An incubator's controls sit on one plate, 400 a year. In mm: (x from the middle, s up the console's face from its lower edge).

- Console: flat face, x ±248, s 3 to 160, with a 464 × 116 opening centred at s 83. Its 3.5 mm screws: (0/±212.5, 150.5), (±151.5, 16.5).
- Labels 0.4 thick are glued over the whole front.
- Snap-in parts grip 1.9 in all: rockers, 21.8 × 26.8, at (−207/83, 84); lamps, 9.8 across, at (−121/0/83, 35.5).
- Thermostat: M10 neck at (0, 85).
- Two circuit boards, 8 behind the front face, on M3 threads at (−149/−93/142/198, 58/124).
- Their displays, 37.6 × 19, reach the front face at (−121/170, 95). Two keys lie 25 below each, 9 either side, pressed through the label.
- Mains parts sit here, so touchable metal needs an M4 earth connection at (−175, 50).
- Finger force: about 5 N.

Snap-in parts that grip 1.9 mm, less 0.4 mm of labels, leave 1.5 mm for the plate. I chose aluminium 5052, laser-cut flat, so all the openings are cut in one go and no tool is needed. An uncut strip 116 mm wide across the console's opening would bend about 0.07 mm under a 5 N press.

At 494 × 148 mm the plate laps the opening by 15 mm, and by 17 mm at the top. Its 4.5 mm screw holes give 1 mm of play.

Rockers and lamps have 0.2 mm of play in openings of 22 × 27 and 10 mm; the thermostat's hole is 10.4 mm. The display windows leave 0.5 mm all round. Each key has a slanted oval of about 25 × 13 mm, in which a fingertip can push the label down.

Eight 4.2 mm holes take pressed-in posts for the boards, and a 4 mm hole the earth stud. No screw heads then lie under the labels.

The part in FreeCAD (millimetres):

```python
"""Control plate."""

import math

import FreeCAD as App
import Part
from FreeCAD import Vector

CLINCH_HOLE = {3: 4.2, 5: 6.4}


def grid(xs, ys):
    return [(x, y) for y in ys for x in xs]


def both(v):
    return -v, v


PLATE_SIZE = (494, 148)
PLATE_MID = 84
PLATE_T = 1.5
PANEL_SCREWS = grid((-212.5, 0, 212.5), [150.5]) + grid(both(151.5), [16.5])
ROCKERS = [(-207, 84), (83, 84)]
ROCKER_HOLE = (22, 27)
LAMPS, LAMP_HOLE = grid((-121, 0, 83), [35.5]), 10
DISPLAYS, DISPLAY_SIZE = [(-121, 95), (170, 95)], (37.6, 19, 8)
KEY_PLACES = grid(both(9), [-25])
KEY_OVAL = (29, 13, 4)
KEYS = [(x + u, s + v) for x, s in DISPLAYS for u, v in KEY_PLACES]
KNOB_AT = (0, 85)
CONTROLLER_HOLES = grid(both(28), (-37, 29))
BOARD_SCREWS = [(x + u, s + v) for x, s in DISPLAYS for u, v in CONTROLLER_HOLES]
PLATE_EARTH = (-175, 50)


def holes(places, d, depth=5):
    return [Part.makeCylinder(d / 2, depth, Vector(x, y, 1 - depth)) for x, y in places]


def windows(places, length, width, depth=5):
    return [
        Part.makeBox(length, width, depth, Vector(x - length / 2, y - width / 2, 1 - depth))
        for x, y in places
    ]


def key_oval(depth=5):
    length, width, tip = KEY_OVAL
    r = (length ** 2 + width ** 2) / (4 * width)
    c = r - width / 2
    # centre of the tip arc, and where it runs into the long arcs
    tip_x = math.sqrt((r - tip) ** 2 - c ** 2)
    x = tip_x * r / (r - tip)
    y = c * tip / (r - tip)
    z = 1 - depth
    arcs = [
        Part.Arc(Vector(x, -y, z), Vector(tip_x + tip, 0, z), Vector(x, y, z)),
        Part.Arc(Vector(x, y, z), Vector(0, width / 2, z), Vector(-x, y, z)),
        Part.Arc(Vector(-x, y, z), Vector(-tip_x - tip, 0, z), Vector(-x, -y, z)),
        Part.Arc(Vector(-x, -y, z), Vector(0, -width / 2, z), Vector(x, -y, z)),
    ]
    oval = Part.Face(Part.Wire([arc.toShape() for arc in arcs]))
    oval.rotate(Vector(0, 0, 0), Vector(0, 0, 1), 45)
    return oval.extrude(Vector(0, 0, depth))


plate = Part.makeBox(
    PLATE_SIZE[0], PLATE_SIZE[1], PLATE_T,
    Vector(-PLATE_SIZE[0] / 2, PLATE_MID - PLATE_SIZE[1] / 2, -PLATE_T),
)
corners = [e for e in plate.Edges if e.BoundBox.ZLength > PLATE_T / 2]
plate = plate.makeFillet(6, corners)

cutouts = windows(ROCKERS, *ROCKER_HOLE)
cutouts += holes(PANEL_SCREWS, 4.5)
cutouts += holes(LAMPS, LAMP_HOLE)
cutouts += holes([KNOB_AT], 10.4)
cutouts += windows(DISPLAYS, DISPLAY_SIZE[0] + 1, DISPLAY_SIZE[1] + 1)
oval = key_oval()
cutouts += [oval.translated(Vector(x, y, 0)) for x, y in KEYS]
cutouts += holes(BOARD_SCREWS, CLINCH_HOLE[3])
cutouts += holes([PLATE_EARTH], 4)

result = plate.cut(cutouts)
Part.show(result)
```
